Design the rotor shaft of a geared joint motor. It carries the rotor and drives three planet wheels. Heights run from its rear tip toward the output.

- 0 to 3: an encoder pinion with a 3 mm bore, pressed on against a shoulder.
- 4.4 to 8.4: rear bearing, 5 × 13 × 4, with a 0.6 mm circlip behind it.
- 10.6 to 14.0: rotor disc, bore 6.5 mm with two flats 5.8 mm apart, pressed on from the rear.
- 14.5 to 17.5: three wheels of 40 teeth, module 0.4, 20 degrees, axes 12 mm out.
- From 19.65: front bearing, 5 × 13 × 4, pushed rearward by a 15 N spring.

Both bearings must slide on. Peak torque is 0.26 N m, perhaps all through one wheel, at up to 3,360 rpm. We build 1,500 a year, and low mass counts.

The centre distance calls for a 20-tooth sun with roots at 7.0 mm. As a separate gear on a 6.5 mm seat it would have 0.25 mm of metal under the teeth, so I cut it on the shaft. The shaft is 6.52 mm or less on either side, below the roots, and the hob runs out freely. At 3.8 mm wide, the sun overlaps the wheels at both ends, and its rear face stops the rotor disc.

Stainless 420 is turned, hobbed and hardened, then the seats are ground. The bearing journals are 4.99 mm, so the spring can move the bearings and load both. The tail is 3.01 mm, for a press fit, and a 4.8 mm groove takes the circlip.

A 2.5 mm hole, 13 mm deep from the front, takes out 0.5 g. Torsion at the flats is still only about 7 MPa.

CAD program (build123d, mm):

```python
"""Sun shaft."""

import math
from build123d import *

DRILL_POINT = 0.3  # height of a 118 degree point, in diameters
PRESS = 0.02  # interference of a press fit, added to the shaft
SEAT = 0.01  # interference where a thin ring or hub bears no more; retaining compound helps it
JOURNAL_PLAY = 0.01  # g6: the rotor shaft slides into its bearings, so that the wave washer sets their load
EDGE, LEAD_IN = 0.2, 0.3  # broken edges; chamfers that guide a part in
POST_H = 3.8
PLATE_T = 3
BARREL_L = 26.8
OUTPUT_BEARING = (30, 37, 4)  # 6706-2RS C3, bonded on the flange, whose growth takes 14 of its 13 to 28 um of play at 68 C
ROTOR_BEARING = (5, 13, 4)  # 695-2RS
RING_PILOT = 0.8  # the output bearing stands this far into the front ring and centres it
CLIP_GROOVE_D = 4.8
CLIP_GROOVE_W = 0.7
MODULE, PRESSURE_ANGLE = 0.4, 20
SUN_Z = 20
THINNING = 0.01
SUN_THINNING = 0.015
PLANET_L = 8
PLANET_PLAY = 0.2
THRUST_T = 0.2
HUB_H = 3.5
KEEPER_CLEAR = 0.35  # the shaft lifts the front bearing this far off the screws that keep it in
CARRIER_T = 2
DISC_T = 1.2
DISC_HUB_H = 3.4
DRIVE_D, DRIVE_AF = 6.5, 5.8  # the disc's seat, with two flats
ROTOR_CLEAR = 0.4  # between the rotor and what lies before and behind it
SUN_W, TAIL_D, TAIL_L, REAR_JOURNAL_L, FRONT_JOURNAL_L = 3.8, 3, 3, 5.4, 3.8
SHAFT_HOLE_D, SHAFT_HOLE_L = 2.5, 13
Z_REAR_BEARING = 12
Z_BARREL = POST_H + PLATE_T
Z_RING = Z_BARREL + BARREL_L
Z_FLANGE = Z_RING + RING_PILOT - OUTPUT_BEARING[2]  # back of the flange and of its bearing
Z_FRONT_BEARING = Z_FLANGE - HUB_H + KEEPER_CLEAR
Z_PLANET = Z_FLANGE - THRUST_T - PLANET_PLAY / 2 - PLANET_L
Z_CARRIER = Z_PLANET - PLANET_PLAY / 2 - THRUST_T - CARRIER_T
Z_DISC = Z_CARRIER - ROTOR_CLEAR - DISC_T
Z_SHAFT = Z_REAR_BEARING + ROTOR_BEARING[2] - REAR_JOURNAL_L - TAIL_L
SHAFT_DRIVE_AT = TAIL_L + REAR_JOURNAL_L
SHAFT_CLIP_AT = Z_REAR_BEARING - Z_SHAFT - CLIP_GROOVE_W
SUN_AT, SHAFT_NOSE_AT = Z_DISC + DISC_HUB_H - Z_SHAFT, Z_FRONT_BEARING - Z_SHAFT
SHAFT_L = SHAFT_NOSE_AT + FRONT_JOURNAL_L


def tip_d(teeth, shift=0):
    return MODULE * (teeth + 2 + 2 * shift)


def polar(radius, angle):
    return radius * math.cos(math.radians(angle)), radius * math.sin(math.radians(angle))


def half_section(*corners):
    """The half section of a round piece; a corner is (diameter, z) or (diameter, z, chamfer)."""
    with BuildSketch() as section:
        with BuildLine():
            Polyline([(d / 2, z) for d, z, *_ in corners], close=True)
        make_face()
        for d, z, *size in corners:
            if size:
                chamfer(section.vertices().sort_by_distance((d / 2, z, 0))[0], size[0])
    return Plane.XZ * section.sketch


def tooth_flank(teeth, inner_d, outer_d, thinning, shift, points=5):
    """Radius and half angle of a tooth along its involute, from inside to outside."""
    alpha = math.radians(PRESSURE_ANGLE)
    base = MODULE * teeth / 2 * math.cos(alpha)
    at_base = (math.pi / 2 + 2 * shift * math.tan(alpha) - thinning / MODULE) / teeth + math.tan(alpha) - alpha
    first, last = (math.sqrt(max((d / 2 / base) ** 2 - 1, 0.01)) for d in (inner_d, outer_d))
    rolls = [first + (last - first) * k / (points - 1) for k in range(points)]
    return [(base * math.hypot(1, roll), math.degrees(at_base - roll + math.atan(roll))) for roll in rolls]


def toothed(teeth, thinning=THINNING, shift=0, root_d=None, outer_d=None):
    """A spur gear's outline with a tooth on +x; root_d and outer_d, where given, replace the standard root and tip diameters."""
    root_d, pitch = root_d or MODULE * (teeth - 2.5 + 2 * shift), 360 / teeth
    flank = tooth_flank(teeth, root_d, outer_d or tip_d(teeth, shift), thinning, shift)
    (foot_r, foot), (tip_r, tip) = flank[0], flank[-1]
    with BuildSketch() as gear:
        with BuildLine():
            for angle in (k * pitch for k in range(teeth)):
                for side in (-1, 1):
                    Spline([polar(r, angle + side * half) for r, half in flank])
                    if foot_r > root_d / 2 + 0.001:
                        Line(polar(root_d / 2, angle + side * foot), polar(foot_r, angle + side * foot))
                CenterArc((0, 0), tip_r, angle - tip, 2 * tip)
                CenterArc((0, 0), root_d / 2, angle + foot, pitch - 2 * foot)
        make_face()
    return gear.sketch


def tooth_spaces(teeth, thinning=THINNING, shift=0):
    """What the hob takes from a turned blank."""
    with BuildSketch() as spaces:
        Circle(tip_d(teeth, shift))
        add(toothed(teeth, thinning, shift, outer_d=tip_d(teeth, shift) + EDGE / 2), mode=Mode.SUBTRACT)
    return spaces.sketch


tail_d, journal_d, seat_d, blank_d = TAIL_D + SEAT, ROTOR_BEARING[0] - JOURNAL_PLAY, DRIVE_D + PRESS, tip_d(SUN_Z)
hole_end = SHAFT_L - SHAFT_HOLE_L
with BuildPart() as shaft:
    revolve(half_section((0, 0), (tail_d, 0, LEAD_IN), (tail_d, TAIL_L), (journal_d, TAIL_L, EDGE), (journal_d, SHAFT_CLIP_AT), (CLIP_GROOVE_D, SHAFT_CLIP_AT),
                         (CLIP_GROOVE_D, SHAFT_CLIP_AT + CLIP_GROOVE_W), (journal_d, SHAFT_CLIP_AT + CLIP_GROOVE_W), (journal_d, SHAFT_DRIVE_AT),
                         (seat_d, SHAFT_DRIVE_AT, EDGE), (seat_d, SUN_AT), (blank_d, SUN_AT), (blank_d, SUN_AT + SUN_W, LEAD_IN), (seat_d, SUN_AT + SUN_W),
                         (seat_d, SHAFT_NOSE_AT), (journal_d, SHAFT_NOSE_AT), (journal_d, SHAFT_L, LEAD_IN),
                         (SHAFT_HOLE_D, SHAFT_L), (SHAFT_HOLE_D, hole_end), (0, hole_end - DRILL_POINT * SHAFT_HOLE_D)), Axis.Z)
    with BuildSketch(Plane.XY.offset(SHAFT_DRIVE_AT)):  # flats for the rotor disc
        Rectangle(2 * DRIVE_D, 2 * DRIVE_D)
        Rectangle(2 * DRIVE_D, DRIVE_AF, mode=Mode.SUBTRACT)
    extrude(amount=SUN_AT - SHAFT_DRIVE_AT, mode=Mode.SUBTRACT)
    extrude(Plane.XY.offset(SUN_AT) * tooth_spaces(SUN_Z, SUN_THINNING), SUN_W, mode=Mode.SUBTRACT)

result = shaft.part
```
